- The front end of an eight-rotor drone's airframe. It carries two motor pads and the camera pod, and is swapped alone after a crash.
- Datum: airframe underside z = 0, x left, y aft, origin midway between the four pads.
- Motor plates clamp each pad at (±115, -96) on z = 0 and z = 8. Their spigots are 26.6 across, with a flat 11.3 from the centre that faces inboard and 30° aft; three M3 bolts a plate sit evenly on a 20.5 radius, in knurled inserts 8 long, melted into 4 mm holes, that both plates share. The bolt at (±115, -75.5) belongs to the centre frame's brace.
- Centre frame: seam at y = -66, floor 6 thick, with a slot 14 wide narrowing to 11 at y = -43.
- Belly cradle, bolted to the centre frame: against the floor's underside, out to y = -82. Board tray: on the floor's top, 37.6 wide, out to y = -79.
- M3 screws from below, through the cradle, at (0, -49.5) and (±8.5, -74.5), into knurled inserts 6 long, melted into 4 mm holes.
- Pod: 29.4 wide, on M2 standoffs 30 long at (y, z) = (-119.8, 23.9) and (-115.5, 12.5).
- Deck: underside z = 44, snap arms with outer faces at x = ±17.3, ending at y = -95. The last 5 mm of each arm carries a barb, 1.1 out and 3 high.
- Upper propellers: 89 mm radius about each pad, z 33 to 44.
- Motor wires: held to the cross member on each side by a cable tie 2.5 wide, 59 along it from the centre line.
- Thrust: 36 N up at each pad.
- Bed 250 x 210; 150 a year.

At full thrust each pad bends the frame with 36 N x 115 mm = 4.1 N m at the centre line. I want no joint there, so one cross member runs from pad to pad. It is 6 x 15 outside and a 10 x 15 beam within the body, where the stress is 11 MPa. Carbon-filled PLA printed flat lays its beads along that member. The piece is some 275 mm wide, so it lies at 32° on the bed.

A tapered tongue slides into the centre frame's slot with 0.2 mm play a side and takes the rear screw.

Two cheeks, 6 thick, hold the pod between them. Their outer faces at x = ±21 pass the propeller tips by 5 mm. The cross member sweeps up into them in a gusset, and a low strut runs from each cheek's front edge back to the member. Ears on top have a ledge for the deck and a notch for its barb. The pod's screw heads are sunk 2.2 mm into the cheeks.

The model, in FreeCAD:

```python
"""Nose frame."""

import FreeCAD as App
import Part
from FreeCAD import Vector
from math import cos, radians, sin, tan

FIT = 0.2  # play a side between printed pieces
SIDES = (1, -1)
MOTOR_X, MOTOR_Y = 115, 96
MEMBER_W, MEMBER_H, MEMBER_EDGE = 6, 15, 1
SWEEP = 10  # the cross members lean out toward nose and tail
MEMBER_ROOT = 87.2  # inner face of a cross member, on the centre line
OUTER_BRACE_X, OUTER_BRACE_ANGLE = 53.5, 49  # centre line of the brace that runs to a pad
INNER_BRACE_X, INNER_BRACE_ANGLE = 61, 124.5  # and of the one that runs to the body
PAD_T, PAD_BORE = 8, 27
PAD_KEY = 11.5  # a flat in the bore clocks the motor plates
PAD_TIP, PAD_HEEL = (138, 110), (134.5, 88.5)
PAD_FLAT_R, PAD_RAMP_R = 25, 33
PAD_THROAT = ((106, 65.5), 92.5)  # where the window meets the outer brace, and its x on the cross member
BODY_X, FLOOR_T, FLOOR_Y = 21, 6, 98
SILL_X, SILL_Y = 19, 48
CHEEK_X, CHEEK_H, CHEEK_Y, CHEEK_BLEND = 15, 44, 82, 8
CHEEK_SWEEP = ((-98, 47), (-113, 45), (-127, 41), (-139, 33), (-145, 21), (-141, 9), (-132, 0))  # y, z: from the ear down round the nose to the chin
CHEEK_FALL, CHIN_ANGLE = 6, 42  # its slopes at the two ends
FRONT_GUSSET = ((BODY_X, 27), (33, 18.5), (52, MEMBER_H))
STRUT_FROM, STRUT_TO, STRUT_W, STRUT_H = (18, -135), (51, -99.5), 5, 5
STRUT_ROOT, STRUT_BLEND = (11, 18), 16  # how far along and how high it sweeps up the cheek, and the radius
EAR_X, EAR_Y, EAR_TOP, EAR_RAKE = 17.5, 84, 50.5, 4
POST_X = (19, 23)
TRAY_BOLT = (12, 49.5)
TIE_S, TIE_NOTCH = 59, (9, 1.5)  # along the cross member; notch length and depth
M2_CLEAR = 2.4
BEAM_Y = 88  # from here to the floor's end a beam carries the cross member unbroken through the body
SEAM_Y, ROOT_TIP, ROOT_W = 66, 43, (11, 14)  # the seam in the floor, and the tapered tongue that reaches in from it
ROOT_BOLTS = ((0, TRAY_BOLT[1]), (8.5, 74.5), (-8.5, 74.5))
BRACE_EYE, WINDOW_LEAN = 4.5, 20  # a brace ends in an eye round one bolt of its pad; the window's edge there leans so far from y
BED_TURN = 32  # nose and tail frames lie slantwise on the 250 x 210 bed
ARM_TIP = 95
BARB_L = 5
BARB_NOTCH = 1.7
PLATE_T = 2.5
BOLT_R = 20.5
BOLT_ANGLES = (60, 180, 300)  # from the way the leads leave
LEAD_TURN = 30  # the leads point inboard, and this far toward the middle of the craft
POD_D = 24
POD_TILT = 18
POD_FACE = (-143.7, 40.3)
POD_SCREWS, POD_SCREW_SEAT = ((-8.2, -3.8), (-17.7, -11.4)), (4.2, 2.2)  # M2 side screws, sunk in the cheeks
DECK_T = 3
DECK_TOP = CHEEK_H + DECK_T
CRADLE_X = 30.5
INSERT_D = 4


def slab(x, y, z):
    """A box between two x, two y and two z."""
    return Part.makeBox(abs(x[1] - x[0]), abs(y[1] - y[0]), abs(z[1] - z[0]), Vector(min(x), min(y), min(z)))


def rod(d, z, at=((0, 0),)):
    """Upright cylinders between two z."""
    return [Part.makeCylinder(d / 2, z[1] - z[0], Vector(x, y, z[0])) for x, y in at]


def path(corners, closed=False):
    """Lines from corner to corner; a third number rounds that corner."""
    points = [Vector(c[0], c[1], 0) for c in corners]
    count = len(points)
    bends = []
    for i, point in enumerate(points):
        if len(corners[i]) < 3:
            bends.append((point,))
            continue
        radius = corners[i][2]
        back = (points[i - 1] - point).normalize()
        ahead = (points[(i + 1) % count] - point).normalize()
        half = back.getAngle(ahead) / 2
        reach = radius / tan(half)
        middle = point + (back + ahead).normalize() * (radius / sin(half) - radius)
        bends.append((point + back * reach, middle, point + ahead * reach))
    edges = []
    for i, bend in enumerate(bends):
        if len(bend) == 3:
            edges.append(Part.Arc(*bend).toShape())
        if closed or i + 1 < count:
            edges.append(Part.LineSegment(bend[-1], bends[(i + 1) % count][0]).toShape())
    return edges


def outline(*corners):
    """A polygon; a third number rounds that corner."""
    return Part.Face(Part.Wire(path(corners, closed=True)))


def both_ways(size):
    return -size, size


def polar(r, angle):
    return r * cos(radians(angle)), r * sin(radians(angle))


def member_y(x, outer=False):
    """y of the rear cross member's inner or outer face."""
    return MEMBER_ROOT + x * tan(radians(SWEEP)) + outer * MEMBER_W / cos(radians(SWEEP))


def brace_x(x0, angle, y, side):
    """x of a brace's outboard (1) or inboard (-1) face."""
    return x0 + y / tan(radians(angle)) + side * MEMBER_W / 2 / sin(radians(angle))


def on_member(s, n, z, sx=1, sy=1):
    """A point s along a cross member and n off its inner face."""
    (x, y), (nx, ny) = polar(s, SWEEP), polar(n, SWEEP - 90)
    return Vector(sx * (x + nx), sy * (MEMBER_ROOT + y + ny), z)


def motor_place(sy):
    """z = 0 on the upper motor's mounting face, z along its shaft, x along its leads."""
    return App.Placement(Vector(MOTOR_X, sy * MOTOR_Y, PAD_T + PLATE_T),
                         App.Rotation(Vector(0, 0, 1), 180 + sy * LEAD_TURN))


def bolt_spots(sy):
    spots = [motor_place(sy).multVec(Vector(*polar(BOLT_R, a), 0)) for a in BOLT_ANGLES]
    return [(spot.x, spot.y) for spot in spots]


POD = (App.Placement(Vector(0, *POD_FACE), App.Rotation(Vector(1, 0, 0), 90 - POD_TILT))
       * App.Placement(Vector(0, 0, -POD_D), App.Rotation()))


def wing():
    """One side: two cross members, two pads and the crossed brace between them."""
    outer = lambda y, side: brace_x(OUTER_BRACE_X, OUTER_BRACE_ANGLE, y, side)
    inner = lambda y, side: brace_x(INNER_BRACE_X, INNER_BRACE_ANGLE, y, side)
    brace_y = lambda x, side: (x - inner(0, side)) * tan(radians(INNER_BRACE_ANGLE))
    crotch = (inner(0, 1) - outer(0, -1)) / (1 / tan(radians(OUTER_BRACE_ANGLE)) - 1 / tan(radians(INNER_BRACE_ANGLE)))
    (_, throat_y), throat_x = PAD_THROAT
    sill = POST_X[1]
    rear = [(*PAD_HEEL, 25), (*PAD_TIP, 4), (MOTOR_X, member_y(MOTOR_X, True), 6), (CHEEK_X, member_y(CHEEK_X, True)),
            (CHEEK_X, CHEEK_Y), (SILL_X, CHEEK_Y)]
    front = [(x, -y, *r) for x, y, *r in rear[::-1]]
    waist = [(SILL_X, SILL_Y), (BODY_X, SILL_Y), (BODY_X, brace_y(BODY_X, -1)), (inner(0, -1), 0, 20),
             (BODY_X, -brace_y(BODY_X, -1)), (BODY_X, -SILL_Y), (SILL_X, -SILL_Y)]
    window = [(outer(crotch, -1), crotch, 10), (outer(throat_y, -1), throat_y, 4), (throat_x, member_y(throat_x), 4),
              (sill, member_y(sill), 4), (sill, brace_y(sill, 1), 8)]
    up = Vector(0, 0, MEMBER_H)
    plate = outline((outer(0, 1), 0, 20), *rear, *waist, *front).extrude(up)
    return plate.cut([outline(*[(x, sy * y, r) for x, y, r in window]).extrude(up) for sy in SIDES])


def gusset(curve):
    """The cross member sweeps up into the cheek."""
    end = curve[-1][0]
    root = outline((CHEEK_X, -member_y(CHEEK_X)), (end, -member_y(end)), (end, -member_y(end, True)),
                   (BODY_X, -member_y(BODY_X, True), CHEEK_BLEND), (BODY_X, -FLOOR_Y - 2 * CHEEK_BLEND),
                   (CHEEK_X, -FLOOR_Y - 2 * CHEEK_BLEND))
    y = -2 * FLOOR_Y
    start, middle, stop = [Vector(x, y, z) for x, z in curve]
    rise = Part.Wire([
        Part.Arc(start, middle, stop).toShape(),
        *Part.makePolygon([stop, Vector(end, y, 0), Vector(CHEEK_X, y, 0), Vector(CHEEK_X, y, curve[0][1]), start]).Edges,
    ])
    return root.extrude(Vector(0, 0, CHEEK_H)).common(Part.Face(rise).extrude(Vector(0, 4 * FLOOR_Y, 0)))


def spigot(r, flat, h):
    """A cylinder down from z = 0, with a flat on the side where the motor's leads leave."""
    return Part.makeCylinder(r, h, Vector(0, 0, -h)).cut(slab((flat, flat + 2 * r), both_ways(r), (-h, 0)))


def airframe_side():
    """The left side of the flat airframe, which the three frames share: floor, members and the two motor pads."""
    side = wing()
    side = side.makeFillet(MEMBER_EDGE, [e for e in side.Edges
                                         if e.CenterOfMass.z > MEMBER_H - 0.01 and e.BoundBox.XMax > BODY_X + 1])
    side = side.fuse(slab((0, BODY_X), both_ways(FLOOR_Y), (0, FLOOR_T))).removeSplitter()
    for sy in SIDES:
        side = side.cut(Part.makeCone(PAD_FLAT_R, PAD_RAMP_R + 1, MEMBER_H - PAD_T + 0.75,
                                      Vector(MOTOR_X, sy * MOTOR_Y, PAD_T)))
        side = side.cut(spigot(PAD_BORE / 2, PAD_KEY, PLATE_T + PAD_T).transformed(motor_place(sy).toMatrix()))
        side = side.cut(rod(INSERT_D, (0, PAD_T), bolt_spots(sy)))
    return side


def centre_plan(play):
    """What belongs to the centre frame. Each outer brace ends in a blunt point that lies in a notch of its pad; the two motor plates splice it from above and below."""
    eye, reach = Vector(MOTOR_X, MOTOR_Y - BOLT_R, 0), 4 * BRACE_EYE
    inboard, outboard = 90 + WINDOW_LEAN, OUTER_BRACE_ANGLE
    flank = lambda angle, way: eye + Vector(*polar(BRACE_EYE, angle), 0) + Vector(*polar(reach, angle + way * 90), 0)
    point = eye + Vector(*polar(BRACE_EYE / cos(radians(inboard - outboard) / 2), (inboard + outboard) / 2), 0)
    a, b = flank(inboard, 1), flank(outboard, -1)
    rear = [(b.x, b.y), (point.x, point.y, BRACE_EYE), (a.x, a.y), (CRADLE_X, SEAM_Y), (ROOT_W[1] / 2, SEAM_Y, 2), (ROOT_W[0] / 2, ROOT_TIP, 3)]
    left = [(x, -y, *r) for x, y, *r in rear[::-1]] + rear
    plan = outline(*left, *[(-x, -y, *r) for x, y, *r in left])
    return plan.makeOffset2D(play, join=2)


def end_frame(upright):
    """A cross member in one length from pad to pad, with a cheek on each side. Its root slides in between cradle and tray, and takes three bolts."""
    frame = airframe_side().common(slab((-1, 2 * MOTOR_X), (-2 * MOTOR_Y, 0), (-1, 2 * MEMBER_H)))
    centre = centre_plan(FIT).translated(Vector(0, 0, -2 * MEMBER_H)).extrude(Vector(0, 0, 4 * MEMBER_H))
    frame = frame.cut(centre)
    frame = frame.fuse(slab((0, CHEEK_X), (-BEAM_Y, -FLOOR_Y), (0, MEMBER_H))).removeSplitter()
    frame = frame.fuse(upright).removeSplitter()
    notch = slab(both_ways(TIE_NOTCH[0] / 2), both_ways(MEMBER_W), both_ways(TIE_NOTCH[1]))
    notch.Placement = App.Placement(on_member(TIE_S, -MEMBER_W / 2, MEMBER_H, 1, -1),
                                    App.Rotation(Vector(0, 0, 1), -SWEEP)) * notch.Placement
    frame = frame.cut(notch)
    # the deck lies on a ledge inside the ear, with its barb in a notch
    frame = frame.cut(slab((0, EAR_X), (0, -(ARM_TIP + FIT)), (CHEEK_H, EAR_TOP)))
    frame = frame.cut(slab((0, EAR_X + BARB_NOTCH), (-(ARM_TIP - BARB_L - FIT), -(ARM_TIP + FIT)), (CHEEK_H, DECK_TOP + FIT)))
    frame = frame.fuse(frame.mirror(Vector(0, 0, 0), Vector(1, 0, 0))).removeSplitter()
    return frame.cut(rod(INSERT_D, (0, FLOOR_T), [(x, -y) for x, y in ROOT_BOLTS]))


def cheek_profile():
    """Seen from the side: from the ear one long curve falls to the nose and turns under to the chin."""
    (ear_y, _), chin = CHEEK_SWEEP[0], CHEEK_SWEEP[-1]
    crest = (ear_y + EAR_RAKE, EAR_TOP)
    curve = Part.BSplineCurve()
    curve.interpolate(Points=[Vector(y, z, 0) for y, z in CHEEK_SWEEP],
                      InitialTangent=Vector(*polar(1, 180 + CHEEK_FALL), 0),
                      FinalTangent=Vector(*polar(1, -CHIN_ANGLE), 0))
    sweep = curve.toShape()

    # the arc that blends the ear's slope into the curve: its centre lies one radius off both
    radius = 6
    ear = Vector(*CHEEK_SWEEP[0], 0)
    slope = (ear - Vector(*crest, 0)).normalize()
    slope_normal = Vector(slope.y, -slope.x, 0)
    low, high = sweep.FirstParameter, sweep.FirstParameter + (sweep.LastParameter - sweep.FirstParameter) / 8
    for _ in range(60):
        u = (low + high) / 2
        tangent = sweep.tangentAt(u)
        normal = Vector(tangent.y, -tangent.x, 0)
        centre = sweep.valueAt(u) + normal * radius
        if (centre - ear).dot(slope_normal) < radius:
            low = u
        else:
            high = u
    foot = centre - slope_normal * radius
    middle = centre - (slope_normal + normal).normalize() * radius

    edges = path([chin, (-CHEEK_Y, 0), (-CHEEK_Y, CHEEK_H), (-EAR_Y, CHEEK_H), (-EAR_Y, EAR_TOP, 3), (*crest, 4), (foot.x, foot.y)])
    edges += [Part.Arc(foot, middle, sweep.valueAt(u)).toShape(), curve.toShape(u, sweep.LastParameter)]
    # x, y of the drawing become y, z
    return Part.Face(Part.Wire(edges)).rotated(Vector(0, 0, 0), Vector(1, 1, 1), 120)


strut, (run, rise) = Vector(*STRUT_TO, 0) - Vector(*STRUT_FROM, 0), STRUT_ROOT
length = strut.Length
# the strut grows out of the cheek's front edge
cheek = outline((0, 0), (length, 0), (length, MEMBER_H - MEMBER_EDGE), (length - 4, MEMBER_H - MEMBER_EDGE),
                (length - 8, STRUT_H, 10), (run, STRUT_H, STRUT_BLEND), (0, rise))
cheek = cheek.translated(Vector(0, 0, -STRUT_W / 2)).extrude(Vector(0, 0, STRUT_W))
strut_place = App.Placement(Vector(*STRUT_FROM, 0),
                            App.Rotation(Vector(1, 0, 0), strut) * App.Rotation(Vector(1, 0, 0), 90))
cheek = cheek.transformed(strut_place.toMatrix())
cheek = cheek.common(cheek_profile().extrude(Vector(MOTOR_X, 0, 0)))
wall = cheek_profile().translated(Vector(CHEEK_X, 0, 0)).extrude(Vector(BODY_X - CHEEK_X, 0, 0))
cheek = cheek.fuse(wall).removeSplitter()
cheek = cheek.fuse(gusset(FRONT_GUSSET)).removeSplitter()
for v, w in POD_SCREWS:
    spot = POD.multVec(Vector(BODY_X, v, w))
    for d, depth in ((M2_CLEAR, BODY_X - CHEEK_X), POD_SCREW_SEAT):
        cheek = cheek.cut(Part.makeCylinder(d / 2, 2 * depth, spot - Vector(depth, 0, 0), Vector(1, 0, 0)))

result = end_frame(cheek).rotated(Vector(0, 0, 0), Vector(0, 0, 1), BED_TURN)
Part.show(result)
```
